Coolant hoses of an electric car plug onto the oil cooler of its drive unit. Design the stub for one hose.

- Hose: 18 mm inside, held by a clamp up to 12 mm wide.
- The stub stands upright in a 16 mm hole through the cooler's top plate, 2 mm thick. The plate is aluminium, clad with brazing filler on both faces.
- Directly below the plate lies a coolant layer only 2.2 mm high, which must stay free.
- Room on the plate: 30 mm across, centred on the hole.
- Water-glycol at 65 °C, 10 l/min and 2 bar. The joint must also hold the hose's pull from that pressure.
- Two per cooler, 300,000 a year.

The stub is round throughout, so I turn it from 6061 bar, complete with its bore.

The foot is 15.9 mm across, which leaves 0.1 mm in the hole for the filler. It is 2 mm long and ends flush with the plate's underside; a longer one would block the thin coolant layer. A 22 mm collar sets the depth, keeps the stub upright and adds a flat brazed ring round the hole.

Above the collar, 12 mm of straight 18 mm shank take the clamp. Beyond it a rounded bead, 19.6 mm across, keeps the hose from sliding off, and the tip tapers to lead it on.

The 13 mm bore passes 10 l/min at 166,700/133 = 1,250 mm/s and leaves a foot wall of 1.45 mm. Brazing costs the alloy its temper, but the pressure pulls with only 0.2 x 254 = 51 N.

The model, in FreeCAD:

```python
"""Cooler spigot."""

import math

import FreeCAD as App
import Part
from FreeCAD import Vector

COOLER_TOP = 2
SPIGOT_D, SPIGOT_BORE, SPIGOT_LENGTH, SPIGOT_FOOT_D, SPIGOT_COLLAR_D = 18, 13, 22, 16, 22
BRAZED_FOOT = (COOLER_TOP, -0.1)


def rounded(before, point, after, radius):
    """The arc that rounds the corner at point."""
    back, on = (before - point).normalize(), (after - point).normalize()
    half = back.getAngle(on) / 2
    reach, rise = radius / math.tan(half), radius / math.sin(half) - radius
    return Part.Arc(point + back * reach, point + (back + on).normalize() * rise, point + on * reach).toShape()


def make_spigot(foot, fit):
    """From the foot over the collar, which stands on z = 0, to the bead for an 18 mm coolant hose."""
    radius, foot_r, tip = SPIGOT_D / 2, (SPIGOT_FOOT_D + fit) / 2, SPIGOT_LENGTH
    bore_r, collar_r = SPIGOT_BORE / 2, SPIGOT_COLLAR_D / 2

    neck = Vector(radius, 0, tip - 6.5)
    bead = Vector(radius + 0.9, 0, tip - 5)
    end = Vector(radius - 0.6, 0, tip)
    arc = rounded(neck, bead, end, 1)

    lower = Part.makePolygon([
        Vector(bore_r, 0, -foot),
        Vector(foot_r - 0.3, 0, -foot),
        Vector(foot_r, 0, 0.5 - foot),
        Vector(foot_r, 0, 0),
        Vector(collar_r, 0, 0),
        Vector(collar_r, 0, 2.5),
        Vector(radius, 0, 3.5),
        neck,
        arc.Vertexes[0].Point,
    ])
    upper = Part.makePolygon([
        arc.Vertexes[-1].Point,
        end,
        Vector(bore_r, 0, tip),
        Vector(bore_r, 0, -foot),
    ])
    section = Part.Face(Part.Wire([lower, arc, upper]))
    return section.revolve(Vector(0, 0, 0), Vector(0, 0, 1), 360)


result = make_spigot(*BRAZED_FOOT)
Part.show(result)
```
